The polishing pad screws onto this piece, which turns freely in a bearing that itself orbits at 8,000 rpm.

Take z = 0 at the face that the pad's washer (16.5 mm across, 1 thick) bears on, and measure upward. The bearing has a 12 mm bore and runs from z = 4.1 to 20; its inner ring has a 17.2 mm shoulder. A 12 x 1 retaining ring goes above it. Under the bearing a cover with a 17.2 mm bore starts at z = 2.9. Overhead, a ceiling at z = 22.3 must not be touched.

The pad's stud is 1/4-20 UNC and enters 9 mm. It is tightened to 4 N m while a 17 mm spanner, up to 3 mm thick, holds this piece from the side. The pad pulls sideways with 350 N at z = -2.8, drags with 50 N at z = -14.5, and may take 50 N of thrust on its rim, 37 mm out. Water and polish everywhere; 400 a year.

Bending is worst where the bearing's seat begins: 350 N × 6.9 mm + 50 N × 18.6 mm + 50 N × 37 mm = 5.2 N m. On a 12 mm section with a 6.35 mm hole that is about 33 MPa, so the bearing's bore can set the diameter.

I use 42CrMo4, turned from bar, tapped and milled, then hardened to 34 HRC so that spanners and repeated pad changes don't wear flats and thread. The seat is ground for a 0.01 mm press fit, and nickel resists the wet.

The nose is 20 mm across and 2.5 high, 0.4 mm below the cover, with two flats at 17 mm. Above it a 16.6 mm collar supports the bearing's inner ring and runs 0.3 mm inside the cover's bore. The thread is 12 mm deep, so the 9 mm stud never bottoms. The top ends at 21.9 mm, 0.4 mm below the ceiling.

The model, in FreeCAD:

```python
"""Spindle."""

import FreeCAD as App
import Part
from FreeCAD import Vector

SEAT = 0.01
STUD_D = 6.35
PAD_BEARING = (12, 32, 15.9, 17.2)
RING_GROOVE_D = 11.5
RING_GROOVE_W = 1.1
NOSE_D, NOSE_H, NOSE_FLATS = 20, 2.5, 17
SPINDLE_COLLAR_D, SPINDLE_COLLAR_H = 16.6, 4.1
SPINDLE_END, SPINDLE_THREAD_L = 1.9, 12
SPINDLE_L = SPINDLE_COLLAR_H + PAD_BEARING[2] + SPINDLE_END


def half_section(points):
    """The face to revolve about Z. A point is radius and height."""
    corners = [Vector(r, 0, z) for r, z in points]
    return Part.Face(Part.makePolygon(corners + corners[:1]))


def spindle_outside():
    nose, collar, seat, groove = NOSE_D / 2, SPINDLE_COLLAR_D / 2, (PAD_BEARING[0] + SEAT) / 2, RING_GROOVE_D / 2
    ring = SPINDLE_COLLAR_H + PAD_BEARING[2]
    return [(nose - 0.3, 0), (nose, 0.3), (nose, NOSE_H), (collar, NOSE_H), (collar, SPINDLE_COLLAR_H), (seat, SPINDLE_COLLAR_H), (seat, ring),
            (groove, ring), (groove, ring + RING_GROOVE_W), (seat, ring + RING_GROOVE_W), (seat, SPINDLE_L - 0.3), (seat - 0.3, SPINDLE_L)]


section = half_section([(0, 0), *spindle_outside(), (0, SPINDLE_L)])
spindle = section.revolve(Vector(0, 0, 0), Vector(0, 0, 1), 360)

# Round the corner between the nose and the collar
collar_root = [e for e in spindle.Edges
               if isinstance(e.Curve, Part.Circle)
               and abs(e.Curve.Radius - SPINDLE_COLLAR_D / 2) < 1e-4
               and abs(e.Curve.Center.z - NOSE_H) < 1e-4]
spindle = spindle.makeFillet(0.4, collar_root)

for y in (NOSE_FLATS / 2, -NOSE_FLATS / 2 - 4):
    spindle = spindle.cut(Part.makeBox(NOSE_D, 4, SPINDLE_COLLAR_H, Vector(-NOSE_D / 2, y, 0)))
spindle = spindle.cut(Part.makeCylinder(STUD_D / 2, SPINDLE_THREAD_L))  # 1/4-20 UNC

result = spindle
Part.show(result)
```
